In a disinfectant fogger a fan blows down through the lid of a basin, where ultrasonic discs throw up small fountains. The fog leaves by an opening in the same lid. This part must send the air down to the liquid first, and keep spray out of the fan. Datum: the fan's axis at the lid's underside, in mm.

- Fan: opening 57, with four 5.5 tapping screws in a 50 × 50 square, driven from below.
- Fog opening: its edge begins 35 from the fan's axis.
- Basin's end wall: 34 away on the opposite side.
- Liquid: normally 46 below the lid.
- Fountains: the nearest two centred 56 towards the fog opening, 36 to each side.
- Constant mist of hydrogen peroxide or hypochlorous acid.
- 500 a year.

Without a wall between them, the fan's air would cross straight under the lid to the fog opening and leave most of the fog behind. One bent sheet is enough: a flat flange under the fan, and a wall that hangs from its edge 34 mm from the fan's axis, just short of the fog opening.

The wall reaches 32 mm down and ends about 14 mm above the liquid. Air passes under it and round its ends, across the surface where the fog forms. It also stands between fountains and fan. It is 76 mm wide, 8 mm more than a 60 mm fan on each side.

The flange repeats the fan's 57 mm opening and has 6 mm holes on the 50 mm square, so the fan's own screws hold it.

It carries no load, so 0.91 mm sheet will do. It is 316 stainless, laser-cut, bent once and passivated, because the mist never leaves it.

The model, in FreeCAD:

```python
"""Baffle. Turns the fan's air down onto the liquid and keeps spray out of the fan.

Drawn in place in the fogger, z up: the fan's axis meets the lid's underside at (0, 88, 437.7), and the fog opening lies toward -y.
"""

import math

import FreeCAD as App
import Part
from FreeCAD import Vector

BASIN_Z1 = 435
GASKET_SQUEEZED = 2.7
HOOD_Z = BASIN_Z1 + GASKET_SQUEEZED
FAN_SCREW_HOLE = 6
FAN_Y = 88
FAN_W = 60
FAN_BORE = 57
FAN_HOLES = 50
BAFFLE_T = 0.91
BAFFLE_H = 32


def grid(size, centre=(0, 0)):
    return [(centre[0] + i * size[0] / 2, centre[1] + j * size[1] / 2) for j in (-1, 1) for i in (-1, 1)]


def through(shape, d, places, long=40):
    """Holes of diameter d through shape."""
    return shape.cut([Part.makeCylinder(d / 2, long, Vector(x, y, z - long / 2)) for x, y, z in places])


def at_height(points, z):
    return [(x, y, z) for x, y in points]


FAN_SCREWS = grid((FAN_HOLES, FAN_HOLES), (0, FAN_Y))

y0, y1 = FAN_Y - FAN_W / 2 - 4, FAN_Y + FAN_W / 2 + 1
x0 = -(FAN_W / 2 + 8)
z0 = HOOD_Z - BAFFLE_H

# The bend's inner radius is the sheet's thickness, its outer radius twice that
bend_y, bend_z = y0 + 2 * BAFFLE_T, HOOD_Z - 2 * BAFFLE_T
c = math.sqrt(0.5)

outer_top = Vector(x0, bend_y, HOOD_Z)
outer_mid = Vector(x0, bend_y - 2 * BAFFLE_T * c, bend_z + 2 * BAFFLE_T * c)
outer_side = Vector(x0, y0, bend_z)
inner_side = Vector(x0, y0 + BAFFLE_T, bend_z)
inner_mid = Vector(x0, bend_y - BAFFLE_T * c, bend_z + BAFFLE_T * c)
inner_top = Vector(x0, bend_y, HOOD_Z - BAFFLE_T)
end_top = Vector(x0, y1, HOOD_Z)
end_under = Vector(x0, y1, HOOD_Z - BAFFLE_T)
foot_outer = Vector(x0, y0, z0)
foot_inner = Vector(x0, y0 + BAFFLE_T, z0)

section = Part.Wire([
    Part.LineSegment(end_top, outer_top).toShape(),
    Part.Arc(outer_top, outer_mid, outer_side).toShape(),
    Part.LineSegment(outer_side, foot_outer).toShape(),
    Part.LineSegment(foot_outer, foot_inner).toShape(),
    Part.LineSegment(foot_inner, inner_side).toShape(),
    Part.Arc(inner_side, inner_mid, inner_top).toShape(),
    Part.LineSegment(inner_top, end_under).toShape(),
    Part.LineSegment(end_under, end_top).toShape(),
])

baffle = Part.Face(section).extrude(Vector(-2 * x0, 0, 0))
baffle = through(baffle, FAN_BORE, [(0, FAN_Y, HOOD_Z)], 6)
baffle = through(baffle, FAN_SCREW_HOLE, at_height(FAN_SCREWS, HOOD_Z), 6)

result = baffle
Part.show(result)
```
